- Holds two folding propeller blades under a drone motor.
- Motor face above: flat, with two M4 threads 32 mm apart, centred on the rotor axis. The end of the motor shaft, Ø7.9 mm, stands 1.8 mm proud of it.
- Each blade pivots about one of those screw axes. Its root is 4.4 mm thick, 18 mm round, with an 8.2 mm hole, and runs on into the blade 18 mm wide, with straight sides up to 12 mm from the pivot.
- Under each root lies a wave washer, 16 x 8.4 mm, 1.6 mm high when free, 30 N/mm.
- Blades swing by hand to 92° either side of straight, and must stop there.
- At 4,500 rpm each blade pulls outward with about 800 N. Together they lift 45 N.
- Outdoors, wet; 400 a year.

800 N on each pivot settles the material. I mill the hub from 7075-T6 with the pivot posts in one piece with the plate, so the blades don't hang on screw threads in bending. A post is 8 mm across with a 4.5 mm screw hole. Even as a plain cantilever, loaded 2.9 mm above the plate, it sees about 50 MPa. In fact its top is also clamped to the motor.

Posts 5.2 mm high leave 0.8 mm beside a 4.4 mm root. The washer is pressed to that and pushes with about 24 N, enough friction to stop the blades flapping loose when parked.

A rib between the posts is as high as they are, so it seats on the motor face too, and its sides stop the blades. The plate is 3.5 mm thick and follows the blade roots with 9 mm radii. An 8 mm hole in the middle fits closely over the shaft end and centres the hub. Anodising protects the rubbing posts.

The model, in build123d:

```python
"""Hub. Its top, at z = 0, lies against the motor face; the rib between the posts stops the blades."""

from build123d import *

SIDES = (1, -1)  # one post at +x, the other at -x
ADD = Mode.ADD
CUT = Mode.SUBTRACT


def both(*spots):
    return [(side * x, *rest) for x, *rest in spots for side in SIDES]


HUB_PLATE = 3.5
POST_H = 5.2
POST_D = 8
POST_X = 16
ROOT_R = 9
RIB = 6.7


def block(xs, ys, zs, radius=0, mode=ADD, on=Location()):
    with BuildSketch(Plane(on).offset(min(zs))) as sketch, Locations((sum(xs) / 2, sum(ys) / 2)):
        size = abs(xs[1] - xs[0]), abs(ys[1] - ys[0])
        RectangleRounded(*size, radius) if radius else Rectangle(*size)
    extrude(sketch.sketch, abs(zs[1] - zs[0]), mode=mode)


def peg(d, zs, spots=((0, 0),), mode=ADD, on=Location()):
    with BuildSketch(Plane(on).offset(min(zs))) as sketch, Locations(*[tuple(s) for s in spots]):
        Circle(d / 2)
    extrude(sketch.sketch, abs(zs[1] - zs[0]), mode=mode)


def bore(d, zs, spots=((0, 0),), on=Location()):
    peg(d, zs, spots, CUT, on)


with BuildPart() as hub:
    with BuildSketch(Plane.XY.offset(-POST_H)):
        SlotCenterToCenter(2 * POST_X, 2 * ROOT_R)
    extrude(amount=-HUB_PLATE)
    peg(POST_D, (-POST_H, 0), both((POST_X, 0)))
    block((-RIB, RIB), (-ROOT_R, ROOT_R), (-POST_H, 0))
    bore(8, (-POST_H - HUB_PLATE, 0))
    bore(4.5, (-POST_H - HUB_PLATE, 0), both((POST_X, 0)))

result = hub.part
```
